Design the cover for the front end of a shower bracket. It hides a clamping screw and must come off by hand when the screw needs tightening.

Datum is the bracket's end face, 33 mm across, with its outer edge rounded 0.8 mm. From it stands a round lip, 29.7 mm at its foot, 4.5 mm high, leaning in 1 degree. The lip has a groove centred 2.2 mm above the face, with a rubber ring already in it that measures 30.6 mm over its outside. The screw's end stays below the lip's top. Nothing limits the space in front.

There is no load beyond fingers and an occasional knock. It gets spray, soap and cleaning agents, and sits on a bright chromed bracket. Each set has two, so 80,000 a year.

With only finger loads, ABS is enough; it moulds cheaply at this number and takes chrome to match the bracket.

The cap is a shallow cup, 35 mm across and 7 mm high. Its bore is 30.04 mm where the mouth's bevel ends and 4.6 mm deep, so it clears the lip's top by 0.1 mm. Where the ring sits, the bore is 30.0 mm and squeezes the 30.6 mm ring by about 0.3 mm a side. That friction alone holds the cap, without clips or glue.

The end wall is 2.4 mm and the side nearly the same, which keeps the moulding even. All faces along the pull have 1 degree of draft, and the outer edges are rounded 0.8 mm. The rim stands about 1 mm proud of the bracket. Its rounding leaves only 0.2 mm of that flat, but the bracket's edge is rounded too, and the groove between them lets a fingernail in to pull. A square mouth would be 30.08 mm across: its sharp edge would catch the ring by 0.26 mm a side, and could cut it or push it out of its groove. So the mouth has a bevel 1 mm deep, at 20 degrees to the cap's axis, which opens it to 30.8 mm and ends short of where the ring sits. Outside the bevel, 0.3 mm of the rim still rests on the flat of the bracket's face.

CAD program (CadQuery, mm):

```python
"""Bracket cap. The bracket's end face is at z = 79, and the cap's closed end points to +z."""

from math import radians, tan
import cadquery as cq

WALL = 2.4
POST_CAP_D = 35
POST_END = 79
CAP_END = 86
LIP_D = 30
POST_DRAFT = 1
MOUTH_D = 30.8  # wider than the rubber ring, which is 30.6 over its outside
MOUTH_ANGLE = 20


def taper(length, draft):
    """What a drafted face leans in over a length."""
    return abs(length) * tan(radians(draft))


def peg(d, start, end, draft=0):
    """A round boss or hole that is d across at its start and narrows by the draft."""
    return (
        cq.Workplane("XZ")
        .polyline([(0, start), (d / 2, start), (d / 2 - taper(end - start, draft), end), (0, end)])
        .close()
        .revolve(360, (0, 0, 0), (0, 1, 0))
    )


cap = (
    peg(POST_CAP_D, POST_END, CAP_END, POST_DRAFT)
    .edges("%CIRCLE")
    .fillet(0.8)
    .cut(peg(LIP_D + 0.08, POST_END, CAP_END - WALL, POST_DRAFT))
    .cut(peg(MOUTH_D, POST_END, POST_END + 2, MOUTH_ANGLE))  # the ring's lead-in, which meets the bore 1 mm deep
)

result = cap
```
